Behind the deck of a granulator, a console holds the controls at a slope and must shed splashes to IP54. Its skin stands on the deck 345 mm behind the cabinet's front, rises 220 mm, leans back 26° from upright to a top 480 mm above the deck, and meets the rear wall's edge at 700 mm, 25 mm below that top; the side walls' folded edges, 1.9 mm thick, leave 848 of the 880 mm width. Measured across from the cabinet's near side and up the slope, a 380 × 196 mm control panel with a sponge gasket is centred at 222/152, with six M4 studs in two rows 184 mm apart, pitched 184 mm, and devices behind it that fit within 353 × 170 mm about its centre, while a 22 mm emergency stop with a locating key sits at 565/145 and may be struck with 200 N; 30 skins a year are wanted.

Riser, slope, top and a 25 mm rear lip are folded from one sheet with three bends. Water running down the console therefore crosses no joint between them, and the seam to the rear wall lies on a flat face below the corner, where it can be dressed.

The sheet is 304, 1.9 mm thick to match the edges it is butt welded to. Laser cutting makes the openings in the same step as the outline, which suits 30 a year.

One opening of 356 × 172 mm passes all the panel's devices together, so the panel can be wired on the bench. It leaves a 12 mm land all round for the gasket. The six stud holes are 4.5 mm, in the middle of that land.

The emergency stop is mounted directly in the skin, in a 22.5 mm hole. A notch at its upper side takes the key, so the button can't turn in its hole.

The part in build123d (millimetres):

```python
"""Console skin. Riser, slope and top in one sheet."""

from math import cos, radians, sin, tan
from build123d import *

SKIN = 1.9
DEVICE_HOLE = 22.5
DEVICE_NOTCH = 3.2
DEVICE_ACROSS = 24.1
DEPTH, WIDTH, HEIGHT = 700, 880, 1300
SKIRT_Z, DECK_Z, KNEE_Z, RISER_X, SLOPE = 100, 820, 1040, 345, 26
TOP_X = RISER_X + (HEIGHT - KNEE_Z) * tan(radians(SLOPE))
BEND_R = 3
RETURN = 16
REAR_LIP = 25
SIDE = [(0, SKIRT_Z), (DEPTH, SKIRT_Z), (DEPTH, HEIGHT), (TOP_X, HEIGHT), (RISER_X, KNEE_Z), (RISER_X, DECK_Z), (0, DECK_Z)]
PANEL_AT, PANEL_W, PANEL_H, PANEL_LAP = (222, 152), 380, 196, 12
PANEL_STUDS = [(i * (PANEL_W - PANEL_LAP) / 2, j * (PANEL_H - PANEL_LAP) / 2) for i in (-1, 0, 1) for j in (-1, 1)]
STOP_AT = (565, 145)
NEAR = (0, -1, 0)


def outline(points, plane=Plane.XZ):
    """A closed outline; a third number rounds that corner."""
    with BuildSketch() as sketch:
        Polygon(*[p[:2] for p in points], align=None)
        for p in points:
            if len(p) > 2:
                fillet(sketch.vertices().sort_by_distance((p[0], p[1], 0))[0], p[2])
    return plane * sketch.sketch


def device_hole(plane=Plane.XY):
    with BuildSketch() as sketch:
        Circle(DEVICE_HOLE / 2)
        Rectangle(DEVICE_NOTCH, DEVICE_ACROSS - DEVICE_HOLE / 2, align=(Align.CENTER, Align.MIN))
    return plane * sketch.sketch


def beside(points, t, closed=False):
    """The line that runs t to the left of the given one."""
    corners, out = [Vector(*p) for p in points], []
    for k, p in enumerate(corners):
        ways = [(p - corners[k - 1]).normalized()] if closed or k else []
        ways += [(corners[(k + 1) % len(corners)] - p).normalized()] if closed or k < len(corners) - 1 else []
        a, b = (Vector(-w.Y, w.X) for w in (ways[0], ways[-1]))
        q = p + (a + b) * (t / (1 + a.dot(b)))
        out.append((q.X, q.Y))
    return out


def folded(points, t, r, plane=Plane.XZ):
    """The section of a folded sheet: one face runs through the points, the metal lies to their left."""
    near, far = list(points), beside(points, t)
    for k in range(1, len(points) - 1):
        a, b, c = (Vector(*p) for p in points[k - 1 : k + 2])
        left = (b - a).cross(c - b).Z > 0
        near[k], far[k] = (*near[k], r + t * left), (*far[k], r + t * (not left))
    return outline(near + far[::-1], plane)


CONSOLE = Plane(origin=(RISER_X, 0, KNEE_Z), x_dir=NEAR, z_dir=(-cos(radians(SLOPE)), 0, sin(radians(SLOPE))))


def on_console(place, out=0):
    return CONSOLE.location * Pos(-place[0], place[1], out)


with BuildPart() as part:
    extrude(folded([(DEPTH, HEIGHT - REAR_LIP), *SIDE[2:6]], SKIN, BEND_R, Plane.XZ.offset(-RETURN)), 2 * RETURN - WIDTH)
    with BuildSketch(Plane(on_console(PANEL_AT))):
        RectangleRounded(PANEL_W - 2 * PANEL_LAP, PANEL_H - 2 * PANEL_LAP, 3)
        with Locations(*PANEL_STUDS):
            Circle(2.25)
    extrude(amount=-SKIN, mode=Mode.SUBTRACT)
    extrude(device_hole(Plane(on_console(STOP_AT))), -SKIN, mode=Mode.SUBTRACT)

result = part.part
```
